To notice that its tail is being lifted, a robot mower trails a small unloaded wheel under its floor. Design the arm between wheel and floor; 20 a year.

Origin: the pivot's axis, in the wheel's middle plane. x points rearward, z up.
- Pivot: a fixed steel pin of 4 mm. The floor's underside is at z = -2.
- Floor slot for the arm: x = ±13, from 11 to 22 mm to the left of the wheel's plane (y = -22 to -11). A pocket 12 mm wide leads on from it to 1 mm from that plane.
- Wheel: 50 mm, on a 23 mm sleeve centred on its plane, with an M6 bolt. It rises into a hood 75 mm behind the pivot.
- On level ground the wheel's axle is at z = -38; it must move 28 mm up and about 20 mm down, to a stop on the floor that slopes up at 45° behind the pivot.
- A switch roller rests at z = 25 above the pivot. It stays pressed until the wheel is 8 mm low and is free soon after 12 mm.
- Caught while backing, the wheel takes 43 N.
- Clippings must not pass the slot.

One piece does three jobs: arm, slot cover and cam. It is printed solid in PETG, lying on its side, so that the layers run along the arm.

The arm is 10 mm thick and 16 mm deep, and its middle line passes 10 mm under the pivot. At full rise its top edge therefore lies flat against the floor, which is the upper stop. With the wheel caught at its lowest, the cam's back lands on the floor's stop: 43 N x 58 mm = 2.5 N m, or 6 MPa over the arm's 427 mm³ and an estimated 16 MPa at the cam's root.

A drum of 12 mm radius round the pivot fills the slot to within 1 mm at any angle and keeps clippings out.

The cam has a constant radius of 25 mm from 87° to 120° of the arm's direction. The roller stays pressed from full rise until the wheel hangs 8 mm low; then a ramp falls to 21 mm and lets it go. A 20 mm long hub, reamed to 4.1 mm, keeps the arm from rocking on its pin.

The part in OpenSCAD (millimetres):

```openscad
// Feeler arm, drawn at full rise. The pivot is the y axis; y = 0 is the arm's
// face away from the wheel, whose middle plane lies at y = 21.5. The cam keeps
// the switch pressed while the wheel follows the lawn.

$fn = 96;
eps = 0.01;

FEELER_PIN = [4, 40];
FEELER_PLAY = 0.1;
FEELER_REACH = 75;
FEELER_W = 16;
FEELER_T = 10;
FEELER_CRANK = (FEELER_PIN[0] + FEELER_W) / 2;  // the arm's middle line passes this far under the pivot
FEELER_HUB = [10, 20];
FEELER_DRUM_R = 12;
// angles from the arm's direction; radius and angle at the foot of the ramp
CAM_R = 25;
CAM_DWELL = [87, 120];
CAM_FOOT = [21, 131];

AXLE_BORE = 6.4;
CHAMFER = 0.5;
CAM_STEPS = 22;

function polar(r, angle) = [r * cos(angle), r * sin(angle)];

// A cylinder along the y axis.
module rod(d, start, end) {
    translate([0, start, 0])
        rotate([-90, 0, 0])
            cylinder(d = d, h = end - start);
}

// A chamfer at the mouth of a bore along the y axis that opens at y.
module lead_in(y, d, size = 0.5) {
    translate([0, y - size - 0.1, 0])
        rotate([-90, 0, 0])
            cylinder(r1 = d / 2 - 0.1, r2 = d / 2 + size + eps, h = size + 0.1 + eps);
}

module cam() {
    start = CAM_DWELL[0];
    end = CAM_DWELL[1];
    polygon(concat(
        [for (i = [0 : CAM_STEPS]) polar(CAM_R, start + (end - start) * i / CAM_STEPS)],
        [polar(CAM_FOOT[0], CAM_FOOT[1]), [-FEELER_DRUM_R / 2, 0], [0, 0]]
    ));
}

// The arm's outline, with x and z as its axes.
module outline() {
    cam();
    circle(r = FEELER_DRUM_R);
    hull()
        for (x = [FEELER_W / 4, FEELER_REACH])
            translate([x, -FEELER_CRANK])
                circle(d = FEELER_W);
}

module hub() {
    hull() {
        rod(FEELER_HUB[0], 0, FEELER_HUB[1] - CHAMFER);
        rod(FEELER_HUB[0] - 2 * CHAMFER, 0, FEELER_HUB[1]);
    }
}

module arm() {
    difference() {
        union() {
            translate([0, FEELER_T, 0])
                rotate([90, 0, 0])
                    linear_extrude(height = FEELER_T)
                        outline();
            hub();
        }
        rod(FEELER_PIN[0] + FEELER_PLAY, -eps, FEELER_HUB[1] + eps);  // reamed after printing
        lead_in(FEELER_HUB[1], FEELER_PIN[0] + FEELER_PLAY);
        // axle
        translate([FEELER_REACH, 0, -FEELER_CRANK])
            rod(AXLE_BORE, -eps, FEELER_T + eps);
    }
}

arm();
```
